The lowest sheet of a 9-inch quadcopter's body carries four arm roots, a video transmitter and the tail; 3,000 a year, at a low price and weight. From the craft's centre (x sideways, y aft, mm), M3 screws pass up at (±39, -90.5), (±33, -4.5), (±10, -97.5), (±10, -12.5), (±15.25, -67.5), (±15.25, -37) and (±12.5, 66.7), and 2.2 mm tapping screws at (±14.6, 77.5). The 14 mm wide arms lie on top and leave over the first two pairs, 10.8 degrees forward of sideways in front and 46.2 degrees aft behind; each brings 17 N upward, 144 or 169 mm beyond its outer screw. Side panels stand on the edges from y = -5 to 15 and from 41 to 78, and end 2 mm above the sheet in between, outer faces at x = ±17 to ±18.7. The transmitter, centred at (0, 28.25), needs cooling from below and square hole patterns of 20 and 25.5 mm (M2) and 30.5 mm (M3), and a status light at (0, -52.25) must show underneath.

The arms set the load. A rear arm's 17 N at 169 mm is held over the 36 mm from its outer screw to its innermost one, which makes 80 N there, so the sheet has to reach out under each arm. I give it four ears as wide as the arms, tapering to a tip some 9 mm beyond the outer screws.

Phenolic laminate, 3 mm thick, is cheap and light, and routing needs no tooling for 3,000 flat pieces. All corners have 1.1 mm radii, so a 2 mm cutter gets round the inside ones.

All M3 holes are 3.2 mm, the transmitter's M2 holes 2.2 mm. Holes of 3 mm for M3 and 2 mm for M2 would leave no play to line up the transmitter's four screws, and 2.1 mm for M2 only 0.1 mm. The larger holes still leave 0.8 mm between the closest two. Aft of the arms the sheet narrows to the panels' line and ends in two tongues for the tail's tapping screws; the middle between them is cut away. Slots and wedges under the transmitter let air in, and two windows near the nose save weight. Four small slots pass the status light and leave the sheet whole between the arm roots.

CAD program (FreeCAD, mm):

```python
"""Bottom plate."""

import math
import FreeCAD as App
import Part
from FreeCAD import Vector

PLATE_T = 3
FRONT_MOTOR, REAR_MOTOR = (180, -117.5), (150, 117.5)
FRONT_EAR, REAR_EAR = (39, -90.5), (33, -4.5)
FRONT_POST, REAR_POST, TAIL_POST = (10, -97.5), (10, -12.5), (12.5, 66.7)
STACK_Y, STACK_PITCH = -52.25, 30.5  # the 30.5 x 30.5 flight stack pattern
STACK_FRONT, STACK_REAR = (STACK_PITCH / 2, STACK_Y - STACK_PITCH / 2), (STACK_PITCH / 2, STACK_Y + STACK_PITCH / 2)
VTX_Y, VTX_PITCH, SPARE_PITCH = 28.25, 25.5, 20  # rear bay: 20, 25.5 and 30.5 patterns
TAIL_FOOT = (14.6, 77.5)
M3_HOLE = 3.2
M2_HOLE = 2.2
TAPPER_HOLE = 2.4
ROUTED_R = 1.1  # corners of the routed plates
ARM_W = 14
FRONT_ANGLE = math.degrees(math.atan2(FRONT_MOTOR[1] - FRONT_EAR[1], FRONT_MOTOR[0] - FRONT_EAR[0]))
REAR_ANGLE = math.degrees(math.atan2(REAR_MOTOR[1] - REAR_EAR[1], REAR_MOTOR[0] - REAR_EAR[0]))


def step(start, angle, along, across=0):
    """The point that lies so far along and across a line from start at this angle."""
    c, s = math.cos(math.radians(angle)), math.sin(math.radians(angle))
    return (start[0] + along * c - across * s, start[1] + along * s + across * c)


WAIST_X = 19
ROOT_NOSE = [(4, -99.5), (7, -102.5), (12, -103)]
FRONT_IN = [step(FRONT_EAR, FRONT_ANGLE, -16, -ARM_W / 2), step(FRONT_EAR, FRONT_ANGLE, 3, -ARM_W / 2)]
FRONT_TIP = [step(FRONT_EAR, FRONT_ANGLE, 9.5, -1.5), step(FRONT_EAR, FRONT_ANGLE, 9.5, 1.5), step(FRONT_EAR, FRONT_ANGLE, 3, ARM_W / 2)]
FRONT_OUT = [step(FRONT_EAR, FRONT_ANGLE, -12.5, ARM_W / 2), (WAIST_X, -63)]
REAR_IN = [(WAIST_X, -43), (26, -28.5), step(REAR_EAR, REAR_ANGLE, -17, -ARM_W / 2)]
REAR_TIP = [step(REAR_EAR, REAR_ANGLE, 2.5, -ARM_W / 2), step(REAR_EAR, REAR_ANGLE, 9.5, -0.5), step(REAR_EAR, REAR_ANGLE, 3, ARM_W / 2)]
REAR_OUT = [step(REAR_EAR, REAR_ANGLE, -10.5, ARM_W / 2)]
EARS = FRONT_IN + FRONT_TIP + FRONT_OUT + REAR_IN + REAR_TIP + REAR_OUT
BOTTOM_EDGE = ROOT_NOSE + EARS + [(17.8, -6), (17.8, 3), (18.7, 5), (18.7, 15), (16, 18), (16, 36), (18.7, 39), (18.7, 48), (17.7, 50), (17.7, 79), (16, 81), (13, 81), (11.7, 79), (11.7, 71.5), (4.5, 65.5)]
NOSE_WINDOW = [(5, -90), (10, -90), (17, -83), (10, -71.5), (5, -74)]
VENT_SLOT = [(4.3, -33.7), (8, -33.7), (8, -22), (11.5, -17.5), (8, -12), (4.3, -12)]  # from the middle of the rear bay
VENT_WEDGE = [(12.2, -6), (12.2, 6), (6.6, 0)]
LIGHT_SLOTS = [((3.5, -1), (2.2, 8)), ((3.5, 6), (2.2, 2.6)), ((-2.2, -2.8), (6, 2.2)), ((-2.2, 1.2), (6, 2.2))]  # from the middle of the stack


def both(*points):
    """Each point of the left side, and its twin on the right."""
    return [(side * x, y) for x, y in points for side in (1, -1)]


def whole(half):
    """A symmetric outline from its left half."""
    return half + [(-x, y) for x, y in reversed(half)]


def square(pitch, y=0):
    return both((pitch / 2, y - pitch / 2), (pitch / 2, y + pitch / 2))


def outline(points, radius):
    """A polygon with its corners rounded."""
    corners = [Vector(x, y, 0) for x, y in points]
    arcs = []
    for i, corner in enumerate(corners):
        back = (corners[i - 1] - corner).normalize()
        ahead = (corners[(i + 1) % len(corners)] - corner).normalize()
        half = back.getAngle(ahead) / 2
        inward = (back + ahead).normalize()
        reach = radius / math.tan(half)
        middle = corner + inward * (radius / math.sin(half) - radius)
        arcs.append((corner + back * reach, middle, corner + ahead * reach))
    edges = []
    for arc, following in zip(arcs, arcs[1:] + arcs[:1]):
        edges.append(Part.Arc(*arc).toShape())
        edges.append(Part.LineSegment(arc[2], following[0]).toShape())
    return Part.Face(Part.Wire(edges))


def slot(x, y, w, h):
    """A slot with round ends, w by h overall."""
    r = min(w, h) / 2
    reach = max(w, h) / 2 - r
    along, across = (Vector(0, 1, 0), Vector(-1, 0, 0)) if h > w else (Vector(1, 0, 0), Vector(0, 1, 0))
    a = Vector(x, y, 0) - along * reach
    b = Vector(x, y, 0) + along * reach
    return Part.Face(Part.Wire([
        Part.LineSegment(a - across * r, b - across * r).toShape(),
        Part.Arc(b - across * r, b + along * r, b + across * r).toShape(),
        Part.LineSegment(b + across * r, a + across * r).toShape(),
        Part.Arc(a + across * r, a - along * r, a - across * r).toShape(),
    ]))


def discs(diameter, places):
    return [Part.makeCylinder(diameter / 2, PLATE_T, Vector(x, y, 0)) for x, y in places]


up = Vector(0, 0, PLATE_T)
plate = outline(whole(BOTTOM_EDGE), ROUTED_R).extrude(up)

cuts = []
windows = [NOSE_WINDOW, [(x, VTX_Y + y) for x, y in VENT_WEDGE]] + [[(x, VTX_Y + way * y) for x, y in VENT_SLOT] for way in (1, -1)]
for hand in (1, -1):
    for window in windows:
        cuts.append(outline([(hand * x, y) for x, y in window], ROUTED_R).extrude(up))
for (x, y), (w, h) in LIGHT_SLOTS:  # the battery-state light shines through these
    cuts.append(slot(x, STACK_Y + y, w, h).extrude(up))
cuts += discs(M3_HOLE, both(FRONT_EAR, REAR_EAR, FRONT_POST, REAR_POST, TAIL_POST, STACK_FRONT, STACK_REAR))
cuts += discs(M3_HOLE, square(STACK_PITCH, VTX_Y))
cuts += discs(M2_HOLE, square(SPARE_PITCH, VTX_Y))
cuts += discs(M2_HOLE, square(VTX_PITCH, VTX_Y))
cuts += discs(TAPPER_HOLE, both(TAIL_FOOT))

result = plate.cut(cuts)
Part.show(result)
```
